A quadcopter's arm is a square aluminium tube, 20 x 20 mm with a 2 mm wall, bolted between two plates at its root. This part goes inside the tube, so that the bolts can be tightened without denting it.

Measured from the tube's root end:
- M5 bolts cross the tube on its centre line at 10 and 49 mm.
- Each bolt is tightened to about 4 kN.
- Three motor leads, each 3 mm in diameter, run the length of the tube and must pass the bolts without touching their threads.
- The bore beyond 60 mm must stay free.

The part stays in the tube for good. Needed: 1,600 a year.

The bolts need a column on the centre line, and the leads need a way past it. The same section does both along the whole length, so this is an extrusion in 6063-T6, sawn to 55 mm and drilled through. A year's need is only 88 m of profile.

The section is an I with a hollow web. The web is 8.4 mm wide with two 1.2 mm walls, and the bolts run inside it, shut off from the leads. The outer bolt is 6 mm from the insert's end, so only 12 mm of web length is counted around it: 4,000 / (2 x 1.2 x 12) = 139 MPa, inside the alloy's yield of at least 170 MPa.

On each side a channel 3.8 mm wide and 13.2 mm high remains. Three leads stacked in one take about 9 mm. The outside is 15.6 mm square, which leaves 0.2 mm a side for adhesive in the 16 mm bore.

CAD program (build123d, mm):

```python
"""Crush insert. Keeps the arm bolts from crushing the tube, and the motor leads off their threads."""

from build123d import *

TUBE = 20
TUBE_WALL = 2
ARM_ROOT = 57
ARM_BOLTS = (67, 106)
M5_CLEAR = 5.3
INSERT_L, INSERT_WEB, INSERT_WALL, INSERT_PLAY = 55, 8.4, 1.2, 0.4


def rounded_polygon(corners):
    """A face through corners (x, y, radius)."""
    with BuildSketch(mode=Mode.PRIVATE) as shape:
        with BuildLine():
            Polyline(*[c[:2] for c in corners], close=True)
        make_face()
        for x, y, radius in corners:
            if radius:
                fillet(shape.vertices().sort_by_distance((x, y, 0))[0], radius)
    face = shape.face()
    return face if face.normal_at().Z > 0 else -face


def mirrored(half):
    return half + [(-x, y, r) for x, y, r in reversed(half)]


def insert_section():
    """An I with a hollow web for the bolts; its two channels pass the motor leads."""
    size, web = (TUBE - 2 * TUBE_WALL - INSERT_PLAY) / 2, INSERT_WEB / 2
    channel = size - INSERT_WALL
    outline = rounded_polygon(mirrored([(size, -size, 0.5), (size, -channel, 0.5), (web, -channel, 1), (web, channel, 1), (size, channel, 0.5), (size, size, 0.5)]))
    with BuildSketch(mode=Mode.PRIVATE) as section:
        add(outline)
        RectangleRounded(INSERT_WEB - 2 * INSERT_WALL, 2 * channel, 1, mode=Mode.SUBTRACT)
    return section.face()


section = insert_section()
with BuildPart() as insert:
    with BuildSketch(Plane.YZ):
        add(section)
    extrude(amount=INSERT_L)
    with Locations(*[(s - ARM_ROOT, 0, 0) for s in ARM_BOLTS]):
        Hole(M5_CLEAR / 2, TUBE)

result = insert.part
```
